The side brush of a robot vacuum cleaner needs a hub that holds bristle tufts and comes off its shaft by hand.

Heights run down from the shaft's shoulder, which is 12 above the floor.
- Below the shoulder the shaft is 5 mm square. It ends in two springy prongs, whose barbs stand 0.45 proud and catch under an edge at 5.5 with upper faces that slope at 45°.
- Bristles come as bundles 3 mm across, driven in with a staple. They should sweep a radius of 80 and press on the floor well inside it.
- A domed cap, 10.8 across, closes the hub from below. Its skirt reaches up to 5.55. Its two arms, 1.9 wide, stand 4.3 to 5.2 from the axis, and their barbs reach out to 5.75 and catch on an edge at 3.9.
- A guard ring on the chassis leaves a radius of 16.

The torque is 0.05 N m at most. Two per robot make 200,000 a year.

Snaps, staples and knocks from things on the floor call for a tough, springy plastic, so the hub is acetal. It is moulded first and then drilled for its tufts, since six slanting holes would need six slides.

The hub is 25 across, which leaves 3.5 to the guard ring, and 8 high. Six tufts sit in 3 mm holes that point 20° down. They leave the rim 7.5 above the floor, so the bristles would meet it at a radius of 12.5 + 7.5 / tan 20° = 33 mm and press on it from there outward.

Each hole is 5.5 deep and lies in a block 4.8 wide. Between the blocks the hub is hollow, with a rim and a floor 1.6 thick. The blocks are solid until they are drilled, and at 4.8 three times as thick, so they cool last and can hold voids. Holding pressure can't prevent that, as it reaches them through the floor, which sets in about a ninth of their time. By then some 0.8 has set on each side of a block too, so voids lie in the middle, where the drill takes out most of them, and the 0.9 left on each side of a hole is nearly all sound. A void could still lie at a hole's end, where the staple bites, so first mouldings must be sawn through there and their tufts pulled.

A 5.16 square socket passes through the middle. Its lower edge at 5.5 is the catch for the prongs, so a firm pull frees the hub. The mouth is chamfered to find the shaft. Two windows beside the socket let the cap's arms through to their ledges at 3.9.

CAD program (FreeCAD, mm):

```python
"""Brush hub. Here z runs up from the floor: the shaft's shoulder is at z = 12, and a height in the brief is 12 - z."""

import math
import FreeCAD as App
import Part
from FreeCAD import Vector

THIN = 1.6
DRAFT = 0.6
LEAD_IN = 0.3
TUFTS = 6
BRUSH_HUB_R = 12.5
BRUSH_HUB_Z = (4, 12)
TUFT_Z = 7.5
TUFT_D = 3
TUFT_ROOT = 7.3
TUFT_DROOP = 20
BRUSH_SQUARE = 5
CAP_ARM = (4.3, 5.2)
CAP_CATCH = (5.35, 8.1)
HUB_FLOOR = 6.5
SIDES = (1, -1)
UP = Vector(0, 0, 1)


def rect(x0, x1, y0, y1, z, r=0):
    """A rectangular wire at height z, with its corners rounded by r."""
    if not r:
        return Part.makePolygon([Vector(x0, y0, z), Vector(x1, y0, z), Vector(x1, y1, z), Vector(x0, y1, z), Vector(x0, y0, z)])
    return Part.Wire([
        Part.makeLine(Vector(x0 + r, y0, z), Vector(x1 - r, y0, z)),
        Part.makeCircle(r, Vector(x1 - r, y0 + r, z), UP, 270, 360),
        Part.makeLine(Vector(x1, y0 + r, z), Vector(x1, y1 - r, z)),
        Part.makeCircle(r, Vector(x1 - r, y1 - r, z), UP, 0, 90),
        Part.makeLine(Vector(x1 - r, y1, z), Vector(x0 + r, y1, z)),
        Part.makeCircle(r, Vector(x0 + r, y1 - r, z), UP, 90, 180),
        Part.makeLine(Vector(x0, y1 - r, z), Vector(x0, y0 + r, z)),
        Part.makeCircle(r, Vector(x0 + r, y0 + r, z), UP, 180, 270),
    ])


def pad(x0, x1, y0, y1, z0, z1, r=0, draft=DRAFT):
    """A rectangular block from z0 to z1. Its walls lean in by the draft."""
    y0, y1 = sorted((y0, y1))
    lean = abs(z1 - z0) * math.tan(math.radians(draft))
    root = rect(x0, x1, y0, y1, z0, r)
    end = rect(x0 + lean, x1 - lean, y0 + lean, y1 - lean, z1, r - lean if r else 0)
    return Part.makeLoft([root, end], True, True)


def turned(section):
    """Revolves a section (radius, z) about the upright axis."""
    points = [Vector(x, 0, z) for x, z in section]
    face = Part.Face(Part.makePolygon(points + points[:1]))
    return face.revolve(Vector(0, 0, 0), UP, 360)


def around(shape):
    """One copy of the shape for each tuft."""
    return [shape.rotated(Vector(0, 0, 0), UP, 360 * k / TUFTS) for k in range(TUFTS)]


def brush_hub_blank():
    (low, high), r, half = BRUSH_HUB_Z, BRUSH_HUB_R, BRUSH_SQUARE / 2 + 0.08
    hub = turned([(5.5, low), (8.6, low), (9.2, low + 1), (r - 0.6, low + 1), (r - 0.1, low + 1.5), (r, high), (r - THIN, high), (r - THIN - 0.1, low + 2.6), (7.2, low + 2.6), (7, high - 3.9),
                  (4.9, high - 3.9), (4.8, high), (0, high), (0, HUB_FLOOR), (5.5, HUB_FLOOR)])
    hub = hub.fuse(around(pad(6, r - 1, -2.4, 2.4, low + 2.6, high - 0.1))).removeSplitter()
    hub = hub.cut(pad(-half, half, -half, half, high, HUB_FLOOR, 0.5))
    wide = half + LEAD_IN
    hub = hub.cut(pad(-wide, wide, -wide, wide, high, high - 2 * LEAD_IN, 0.5 + LEAD_IN, 30))
    windows = [pad(-1.2, 1.2, side * (CAP_ARM[0] - 0.55), side * CAP_CATCH[0], HUB_FLOOR, high) for side in SIDES]  # windows for the cap's arms
    return hub.cut(windows).removeSplitter()


def tuft_hole():
    """A tuft's hole, from its floor outward and down."""
    droop = math.radians(TUFT_DROOP)
    seat = Vector(TUFT_ROOT, 0, TUFT_Z + (BRUSH_HUB_R - TUFT_ROOT) * math.tan(droop))
    return Part.makeCylinder(TUFT_D / 2, BRUSH_HUB_R, seat, Vector(math.cos(droop), 0, -math.sin(droop)))


result = brush_hub_blank().cut(around(tuft_hole())).removeSplitter()
Part.show(result)
```
